A hand-pulled data cartridge carries a memory stick with a USB-C plug. Dust must stay out of the contacts while it is driven around, and out of the stick's pocket. Design the seal on the cartridge's inner end.

Datum: the plug's axis. The cartridge's end is a flat, round-ended face of 65.8 x 17.8 mm; the stick's own face, 44 x 10, lies flush in a 45 x 11 pocket in it. The stick rests on double-sided foam tape, 2 mm thick, on the pocket's floor. The plug is 8.25 x 2.4. It enters a socket whose nose is 11 x 5 mm, surrounded by a raised land of 20 x 12 mm. When home, cartridge and land are 1.3 mm apart, or 1.5 mm with the latch's play. It gets plugged in daily by hand, so keep the force low. Quantity: 100 a year.

One flat piece can do both jobs if it covers the whole end. It spans the slit round the stick and so closes the pocket, and the part round the plug presses on the socket's land.

Closed-cell sponge, 2 mm thick, gives a soft seal. At 1.3 mm it is squeezed by 35%, and with the latch's play still by a quarter. Only about 150 mm² of land press on it, so I expect some 10 N. That is about as much again as the plug itself, which takes 5 to 20 N; the two together need 30 N at most, still an easy push by hand. The stick's face lies behind the sponge there, but it backs it up only as well as the foam tape holds the stick. Those 30 N press on some 430 mm² of tape with 0.07 MPa. A tape as soft as the sponge would give by about 0.5 mm and take most of the 0.7 mm squeeze. So the tape must be a firm one that gives by no more than 0.2 mm under 30 N: that leaves the sponge squeezed by 25%, and by 15% with the latch's play.

The hole is 11.6 x 5.6 mm, which clears the nose by 0.3 mm all round, so the nose passes in and doesn't push the sponge ahead of it. A self-adhesive back holds the seal when the cartridge is pulled out, and lets a worn one be replaced. It is laser-cut from sheet.

The model, in build123d:

```python
"""Plug seal. Self-adhesive sponge. It shuts the stick into the cartridge, and seals all round the plug on the dock's land."""

from build123d import *

GASKET_T = 2
BAY_BORE = (68, 20)
PLUG_PLAY = 0.1
PLUG_EDGE = 1
DOCK_NOSE = (11, 5)
NOSE_PLAY = 0.3


def grown(size, by):
    return size[0] + 2 * by, size[1] + 2 * by


def oval(size, face=Pos()):
    with BuildSketch(face) as shape:
        SlotOverall(*size)
    return shape.sketch


with BuildPart() as seal:
    extrude(oval(grown(BAY_BORE, -PLUG_PLAY - PLUG_EDGE)), GASKET_T)
    extrude(oval(grown(DOCK_NOSE, NOSE_PLAY)), GASKET_T, mode=Mode.SUBTRACT)

result = seal.part
```
